Three planet gears in a hub drive turn on pins that must stand still, and this part holds the pins and takes their reaction to the fixed axle. The pins are 17 mm in diameter, evenly spaced at 60.75 mm radius, and the gears' mid-planes lie 8 mm in front of the datum face against which their shims sit. The axle offers a hexagon 26 mm across flats from the datum back to a shoulder at 21.5 mm, where a bearing shim sits; a rotating cover lies 13 mm behind the datum, with a 52 mm opening round the axle. At peak the reaction is 310 N m, in grease, and 400 are needed yearly.

Each pin sees 310 ÷ (3 × 0.06075) = 1.7 kN, so I want stiff, short arms in steel. C45 is strong enough unhardened, since nothing rolls on this part. A billet is turned, then the three arms are milled and the hexagon broached.

The arms are 11 mm thick, which leaves 2 mm to the rotating cover, and 27 mm wide, which leaves 5 mm of steel round each pin. With the pin force 37 mm from the arm's root, bending is about 47 MPa. The pins are pressed in with 0.04 mm.

Eleven millimetres of hexagon would be short for 310 N m. A 44 mm boss therefore continues through the cover's opening to the axle's shoulder, which nearly doubles the length to 21.5 mm and leaves 7 mm of wall at the hexagon's corners. The hexagon is 0.06 mm wider than the axle's; retaining compound fills that play, so it cannot hammer when the drive reverses.

The part in CadQuery (millimetres):

```python
"""Planet carrier. On the axle's hexagon; retaining compound fills the play.

The datum face, where the gears' shims sit, is at z = 136; the boss points to +z, which is behind it.
"""

import math
import cadquery as cq

sin, cos = (lambda a, f=f: f(math.radians(a)) for f in (math.sin, math.cos))
SLIP = 0.02
PIN_PRESS = 0.04
BOND = 0.06
PLANET_BEARING = (17, 40, 12)
PLANET_SHIM = (17, 24, 1)
MODULE = 1.5
SUN_TEETH = 31
PLANET_TEETH = 50
PLANETS = 3
GEAR_Z = (121, 135)
PLANET_R = MODULE * (SUN_TEETH + PLANET_TEETH) / 2
SPIDER_T = 11
SPIDER_ARM = 27
SPIDER_HUB = 44
SPIDER_END = 157.5
HEX_SEAT = 26


def on_circle(r, count, start=0):
    return [(r * cos(start + 360 * k / count), r * sin(start + 360 * k / count)) for k in range(count)]


SPIDER_Z = GEAR_Z[1] + PLANET_SHIM[2]

PLANET_ANGLES = [360 * k / PLANETS for k in range(PLANETS)]
PLANET_PINS = on_circle(PLANET_R, PLANETS)
PIN_D, PIN_END = PLANET_BEARING[0] - SLIP / 2, SPIDER_Z + SPIDER_T


def datum():
    return cq.Workplane("XY", origin=(0, 0, SPIDER_Z))


# Hub disc and arms, with the inner corners between them rounded
spider = datum().circle(SPIDER_HUB / 2 + 2).extrude(SPIDER_T)
arm = datum().center(PLANET_R / 2, 0).slot2D(PLANET_R + SPIDER_ARM, SPIDER_ARM).extrude(SPIDER_T)
for angle in PLANET_ANGLES:
    spider = spider.union(arm.rotate((0, 0, 0), (0, 0, 1), angle))
spider = (
    spider.edges("|Z")
    .filter(lambda e: math.hypot(e.Center().x, e.Center().y) < SPIDER_HUB / 2 + 3)
    .fillet(11)
)

# Boss, with a chamfered end and a 1 mm fillet at its root
boss = (
    cq.Workplane("XZ")
    .moveTo(0, SPIDER_Z)
    .lineTo(SPIDER_HUB / 2 + 2, SPIDER_Z)
    .lineTo(SPIDER_HUB / 2 + 2, PIN_END)
    .lineTo(SPIDER_HUB / 2 + 1, PIN_END)
    .tangentArcPoint((SPIDER_HUB / 2, PIN_END + 1), relative=False)
    .lineTo(SPIDER_HUB / 2, SPIDER_END - 1)
    .lineTo(SPIDER_HUB / 2 - 1, SPIDER_END)
    .lineTo(0, SPIDER_END)
    .close()
    .revolve(360, (0, 0, 0), (0, 1, 0))
)

# Hexagon seat, with corners on the x axis, and pin holes
hex_seat = datum().polygon(6, (HEX_SEAT + BOND) / cos(30)).extrude(SPIDER_END - SPIDER_Z)
pin_holes = datum().pushPoints(PLANET_PINS).circle((PIN_D - PIN_PRESS) / 2).extrude(SPIDER_T)

result = spider.union(boss).cut(hex_seat).cut(pin_holes)
```
